Under each wing of a survey drone is a small bay with a window of 50 × 22 mm, long side across the flight direction. It needs a lid that comes off with a screwdriver and keeps out rain. Two posts for 2.2 mm tapping screws stand 63 mm apart on the window's long centreline, flush with the wing's flat underside. In the right wing the lid also carries an airspeed sensor on its inner face, 27.5 × 19.6 × 15.1 mm and 11 g, which must come out with it. The lid may stand 1.5 mm into the airflow. With two on each aircraft, 1,200 are needed a year.

A flat lid is enough, because the underside is flat and the sensor weighs next to nothing. Polycarbonate of 1 mm stays below the 1.5 mm limit, doesn't crack round its screws and is cut by laser without a tool.

The lid is 73 × 30 mm with 5 mm corners. It overlaps the window by 4 mm along the sides and 11.5 mm at the ends, where the screws are. That overlap sheds rain, though it is no seal.

Two 2.4 mm holes, 63 mm apart, clear the screws. The middle stays plain, so the sensor can be stuck where its hoses need it along the lid, up to 11 mm from the middle. Its 27.5 mm side must lie lengthwise and on the centreline, because it passes the 22 mm window with only about 1 mm at each side. The outline is symmetrical, so one part fits both wings.

The model, in CadQuery:

```python
"""Sensor cover."""

import cadquery as cq

COVER = 1
SENSOR_WINDOW = (50, 22)
SENSOR_POSTS = 63
CLEAR_2 = 2.4
SIDES = (1, -1)


def sensor_posts(centre=(0, 0)):
    return [(centre[0] + way * SENSOR_POSTS / 2, centre[1]) for way in SIDES]


def sensor_cover(thickness):
    return (
        cq.Workplane("XY")
        .rect(SENSOR_POSTS + 10, SENSOR_WINDOW[1] + 8)
        .extrude(thickness)
        .edges("|Z")
        .fillet(5)
        .faces(">Z")
        .workplane(origin=(0, 0, thickness))
        .pushPoints(sensor_posts())
        .hole(CLEAR_2)
    )


result = sensor_cover(COVER)
```
